A bench demonstrator needs a foot plate that joins its upright wet case to the circuit board behind it.

Datum: midway between the case's two screws, y to the back. The case with its lid is 72 mm wide and stands from y = −8 to 4. It has M3 threads in its underside at x = ±15, 7.5 mm deep. The board, 66 × 48 mm, is centred at y = 33 and held at x = ±29, y = 13 and 53. It stands on 4 mm spacers and is 1.6 mm thick. All screws are M3 × 12 button heads (ISO 7380, head 1.65 mm high) with 0.5 mm washers.

Four rubber feet, 10 mm across and 3 mm high, go under the plate at x = ±22, y = −6 and 54. Nothing else may touch the bench. Users press buttons at x = −15 and −3, y = 47, with 2 N. Keep the plate light and within 90 × 90 mm; 5 a year.

It is a flat plate with holes, so I cut it from 5 mm acrylic sheet by laser. At 76 × 74 mm it runs 2 mm past the case on each side and reaches from y = −13 to 61, under the board and over all four feet.

The thickness suits the one screw length. From below, through 3.4 mm holes, a screw has 12 − 0.5 − 5 = 6.5 mm in the case, short of the thread's end. Its head and washer hang 2.15 mm down, inside the feet's 3 mm.

The board's four holes are tapped M3 in the plate, which saves nuts. Those screws pass washer, board and spacer, 6.1 mm in all, then the full 5 mm of thread, and stand out 0.9 mm below.

A window of 48 × 38 mm under the board takes out about 11 g. It leaves whole material round every screw and foot. The buttons lie between the feet, so a press doesn't tip the unit.

The part in CadQuery (millimetres):

```python
"""Base. The origin is the middle of the plate's underside, 24 mm behind the brief's datum."""

import cadquery as cq

SOLE_SCREW_X = 15
BASE_W, BASE_L, BASE_T, BASE_R, BASE_Y = 76, 74, 5, 5, 24
WINDOW_W, WINDOW_L, WINDOW_Y = 48, 38, 5
BOARD_Y = 33
BOARD_SCREWS = [(i * 29, j * 20) for i, j in ((-1, -1), (1, -1), (1, 1), (-1, 1))]
SCREW_D = 3
SCREW_HOLE = 3.4
BASE_SCREWS = [(side * SOLE_SCREW_X, -BASE_Y) for side in (-1, 1)]
BASE_TAPS = [(x, y + BOARD_Y - BASE_Y) for x, y in BOARD_SCREWS]

window = (
    cq.Workplane("XY")
    .center(0, WINDOW_Y)
    .rect(WINDOW_W, WINDOW_L)
    .extrude(BASE_T)
    .edges("|Z")
    .fillet(BASE_R)
)

base = (
    cq.Workplane("XY")
    .rect(BASE_W, BASE_L)
    .extrude(BASE_T)
    .edges("|Z")
    .fillet(BASE_R)
    .cut(window)
)

screw_holes = cq.Workplane("XY").pushPoints(BASE_SCREWS).circle(SCREW_HOLE / 2).extrude(BASE_T)
tap_holes = cq.Workplane("XY").pushPoints(BASE_TAPS).circle(SCREW_D / 2).extrude(BASE_T)

result = base.cut(screw_holes).cut(tap_holes)
```
